Task: the hub piece that joins propeller, shaft and magnet ring in a flooded motor. Datum is the propeller's seat, plus toward the nose.

On the minus side the propeller has a 2 mm floor with an 8 mm centring hole, two M3 x 6 screws at radius 8 (0°, 180°), two 2.8 mm dogs, 2.5 mm long, at radius 12 (45°, 225°), and two 5 mm water vents at radius 10.5 (90°, 270°). A 3.95 mm shaft is bonded in; its 6 mm head stops at −4. A polymer bush's flange, 9.5 mm across, runs against you at +4.

A steel ring, 35.4 mm outside and 33 mm bore, starts at +2.5. Inside it lie fourteen magnets, 5.6 mm wide and 1.7 mm thick, from +8.5 to +24.5, evenly spaced. Resin covers them later and lines your cup to a 29.2 mm bore from +4 on. The fixed stator is 28.6 mm across, from +4.75 on.

It carries 50 N either way and 0.56 N m at up to 3,700 rpm, in sea water. 3,000 a year.

Shaft, ring and thrust face must run true to each other, so the bore, the skirt and that face are cut in one chucking on a lathe. Aluminium 6061-T6 keeps the rotor light, and hard anodising gives the 4 mm floor a wearing face for the bush.

A 7.92 mm pilot, 4 mm long, centres the propeller and gives the shaft 8 mm of bonded length. The floor is drilled for the dogs and vents and tapped M3.

A skirt, 32.9 mm outside, centres the steel ring against a shoulder. Its 30 mm bore clears the stator by 0.7 mm all round, and by 0.3 mm once the resin lines it. From +8.5 it is milled into a comb 5 mm long, with fourteen slots of 5.7 mm. The slots' floors set the magnets' depth and the fingers their spacing. The fingers also take the torque: 0.56 N m at about 15.7 mm radius is some 36 N, or 2.5 N a finger, so it doesn't hang on the bond alone.

The model, in CadQuery:

```python
"""Rotor base."""

from math import cos, radians, sin
import cadquery as cq

LEAD_IN = 0.3
WATER_GAP = 1  # between the turning propeller and the fixed housing
COATED_BOND = 0.1  # play of a glued seat whose faces are anodised or plated after cutting
DOME_RIM_AT = 5
HUB_END = 2
HUB_AT = DOME_RIM_AT + WATER_GAP
PROP_SCREW = (3, 6, 5.7, 1.65)
PROP_SCREW_SPAN = 16
VENT_D, VENT_SPAN = 5, 21
DOG_HOLE_D = 3
DOG_SPAN = 24
ROTOR_AT = HUB_AT + HUB_END
ROTOR_BASE_T = 4
ROTOR_RIM_T = 2.5
PILOT_D, PILOT_L, PILOT_PLAY = 8, 4, 0.08
RING_D = 35.4
RING_BORE_D = 33
POLES = 14
MAGNET_W = 5.6
MAGNET_AT = ROTOR_AT + 8.5
SKIRT_BORE = 30
COMB_L = 5  # the skirt's fingers stand so far between the magnets
COMB_SLOT = MAGNET_W + COATED_BOND
SHAFT_D = 4


def polar(r, angle):
    return r * cos(radians(angle)), r * sin(radians(angle))


PROP_SCREW_PLACES = [polar(PROP_SCREW_SPAN / 2, a) for a in (0, 180)]
VENT_PLACES = [polar(VENT_SPAN / 2, a) for a in (90, 270)]
DOG_PLACES = [polar(DOG_SPAN / 2, a) for a in (45, 225)]

SKIRT_R = (RING_BORE_D - COATED_BOND) / 2
MAGNET_STOP = MAGNET_AT - ROTOR_AT
COMB_TOP = MAGNET_STOP + COMB_L
ROTOR_BACK = [(SKIRT_R - LEAD_IN, COMB_TOP), (SKIRT_R, COMB_TOP - LEAD_IN), (SKIRT_R, ROTOR_RIM_T), (RING_D / 2, ROTOR_RIM_T)]
PILOT_R = (PILOT_D - PILOT_PLAY) / 2
ROTOR_FRONT = [(PILOT_R - LEAD_IN, -PILOT_L), (PILOT_R, LEAD_IN - PILOT_L), (PILOT_R, 0), (RING_D / 2 - LEAD_IN, 0), (RING_D / 2, LEAD_IN)]


def chamfered_bore(diameter, start, end):
    """(radius, z) through a bore with a lead-in at both mouths, from its end back to its start."""
    r = diameter / 2
    return [(r + LEAD_IN, end), (r, end - LEAD_IN), (r, start + LEAD_IN), (r + LEAD_IN, start)]


def make_rotor_base():
    """A cup whose floor takes the thrust ahead; its skirt centres the flux ring and ends in a comb that spaces the magnets and takes their torque."""
    cup = [(SKIRT_BORE / 2, COMB_TOP), (SKIRT_BORE / 2, ROTOR_BASE_T)]
    base = (
        cq.Workplane("XZ")
        .polyline(ROTOR_FRONT + ROTOR_BACK[::-1] + cup + chamfered_bore(SHAFT_D, -PILOT_L, ROTOR_BASE_T))
        .close()
        .revolve(360, (0, 0), (0, 1))
    )
    comb_slots = (
        cq.Workplane("XY", origin=(0, 0, MAGNET_STOP))
        .polarArray(SKIRT_R, 0, 360, POLES)
        .rect(COMB_SLOT, COMB_SLOT)
        .extrude(COMB_L)
    )
    base = base.cut(comb_slots)
    for places, diameter in (
        (PROP_SCREW_PLACES, PROP_SCREW[0]),
        (VENT_PLACES, VENT_D),
        (DOG_PLACES, DOG_HOLE_D),
    ):
        base = base.cut(cq.Workplane("XY").pushPoints(places).circle(diameter / 2).extrude(ROTOR_BASE_T))
    return base


result = make_rotor_base()
```
